- Sits on a swivel shaft between the inner rings of two tapered roller bearings, and sets their preload when a locknut clamps the stack.
- The shaft is Ø25. The inner rings' facing ends are flat, with 25 mm bore and 30 mm outside diameter.
- Another spacer, 20 mm long with a 36 mm bore, keeps the outer rings apart and stands round this one without turning.
- The gap between the inner rings is nominally 20 mm, but varies from one pair of bearings to the next. The preload wanted is 0.02 mm of closing.
- The part turns with the shaft, in grease.
- Yearly need: 720.

Only the length is critical, and no fixed length suits every bearing pair. The sleeve is therefore turned from C45 with 0.8 mm to spare, then ground to the gap measured on its own pair, less 0.02 mm. Its nominal length is 20 mm.

The 25.2 mm bore slides over the shaft with 0.2 mm of play, as the clamped faces do the locating. At Ø31 the outside covers the whole 30 mm face of the inner rings and stays 2.5 mm clear of the outer spacer all round. The wall is 2.9 mm. Chamfers of 0.3 mm on all four edges keep burrs off the ground faces, where they would upset a 0.02 mm setting. Grinding takes up to 0.8 mm off the length, and turned chamfers with it, so they are cut again after grinding and the faces are then rubbed with a fine stone.

CAD program (build123d, mm):

```python
"""Inner spacer."""

from build123d import *

TAPER_BORE = 25
SPACER_L = 20
INNER_SPACER = (31, TAPER_BORE + 0.2, SPACER_L)


def sleeve_section(outside, bore, height, edge=0.3):
    return [(outside, 0, edge), (outside, height, edge)], [(bore, 0, edge), (bore, height, edge)]


def chamfered(outside, inside=None):
    """The corners of a half section as (radius, height), with its chamfers worked in."""
    inside = inside or [(0, outside[0][1]), (0, outside[-1][1])]
    loop, points = [*outside, *inside[::-1]], []
    for k, (d, z, *edge) in enumerate(loop):
        here = Vector(d / 2, z)
        towards = [(Vector(n[0] / 2, n[1]) - here).normalized() * edge[0] for n in (loop[k - 1], loop[(k + 1) % len(loop)])] if edge else [Vector()]
        points += [((here + t).X, (here + t).Y) for t in towards]
    return points


def half_section(outside, inside=None, plane=Plane.XZ):
    with BuildSketch(plane) as s:
        Polygon(*chamfered(outside, inside), align=None)
    return s.sketch


def make_round(outside, inside=None):
    with BuildPart() as p:
        revolve(half_section(outside, inside), Axis.Z)
    return p.part


result = make_round(*sleeve_section(*INNER_SPACER))
```
